- Column between a sliding saddle and the stage on which a wafer pod stands, 4.3 kg.
- Datum: the middle of the saddle's top; -y is the front. The stage plate's underside is 109 up. Both are stainless steel.
- The column travels along a slot in a fixed shelf 30 up. The slot is 90 wide, and its front end comes to y -38.
- On some stages, an energy chain's bracket sits against the column's right side at x 40, from y -17 to 3, centred 19.5 up. Its leads come out toward the rear and must be tied there.
- On another, the leads hang down inside the column, close to its front, and must be tied about 40 up.
- A person leaning on the stage pushes 200 N, 115 above the saddle.
- Four per machine, 80 a year.

Two kinds of cable route and one narrow slot shape this column. It is a channel, laser-cut from 3 mm 304 and folded twice, then welded to the plates above and below.

- **Open at the rear.** A hand can reach in to thread cable ties, and leads can hang inside. A closed tube would allow neither. The closed web faces the front.
- **80 wide, 60 deep.** It passes the 90 slot with 5 at each side and stops 8 short of its front end. The right flange lies at x 40, where the chain's bracket is fixed.
- **109 high.** This is the whole distance between the plates.
- **Two pairs of tie slots, 6 x 4.** One pair is in the right flange at y 10, 19.5 up, just behind the bracket. The other is in the web, 40 up. With both, one piece suits every stage.
- **3 thick is ample.** Leaning fore and aft, the weaker direction in bending, gives 200 x 115 / 5,300 mm³ = 4 MPa.

The model, in OpenSCAD:

```openscad
// Stage riser.

$fn = 96;

SILL_Z = 735;
LOAD_Z = 900;
RAIL_15 = [15, 15, 4, 7.5, 5.3, 28, 34, 61.4, 26, 26, 4, 5];
STAGE_T = 6;
TRACK_T = 12;
TRACK_Z = SILL_Z + TRACK_T;
SADDLE_T = 10;
SADDLE_Z = TRACK_Z + RAIL_15[5];
RISER_TUBE = [80, 60, 3];
TIE_SLOT = [6, 4];
TIE_SPAN = 10;
STAGE_TIE_Y = 10;
RISER_TIE_Z = 825;
STAGE_CHAIN = [10, 16, 15, 23, 28, 20, 18, 2];
CHAIN_TROUGH = 6;
STAGE_CHAIN_AT = [53, -245, TRACK_Z - CHAIN_TROUGH + STAGE_CHAIN[2] / 2 + STAGE_CHAIN[4]];  // the middle of the bend

width = RISER_TUBE[0];
depth = RISER_TUBE[1];
wall = RISER_TUBE[2];
foot = SADDLE_Z + SADDLE_T;
height = LOAD_Z - STAGE_T - foot;
eps = 0.01;

// A rectangle centred on x, its two corners at y0 rounded.
module round_bottomed(w, y0, y1, r) {
    hull() {
        for (side = [-1, 1])
            translate([side * (w / 2 - r), y0 + r]) circle(r);
        translate([-w / 2, y0 + r]) square([w, y1 - y0 - r]);
    }
}

// Sheet bent into a channel that opens to +y; the inside radius is one thickness.
module folded(w, d, t, h) {
    linear_extrude(h)
        difference() {
            round_bottomed(w, -d / 2, d / 2, 2 * t);
            round_bottomed(w - 2 * t, -d / 2 + t, d / 2 + eps, t);
        }
}

// A pair of slots in sheet that lies above z = 0, for ties round a cable along x.
module tie_slots(t) {
    for (side = [-1, 1])
        translate([0, side * TIE_SPAN / 2, t / 2])
            cube([TIE_SLOT[0], TIE_SLOT[1], t + 2 * eps], center = true);
}

difference() {
    folded(width, depth, wall, height);

    translate([width / 2, STAGE_TIE_Y, STAGE_CHAIN_AT[2] + STAGE_CHAIN[4] - foot])
        rotate([0, -90, 0]) rotate([0, 0, 90])
            tie_slots(wall);

    translate([0, -depth / 2, RISER_TIE_Z - foot])
        rotate([-90, 0, 0]) rotate([0, 0, -90])
            tie_slots(wall);
}
```
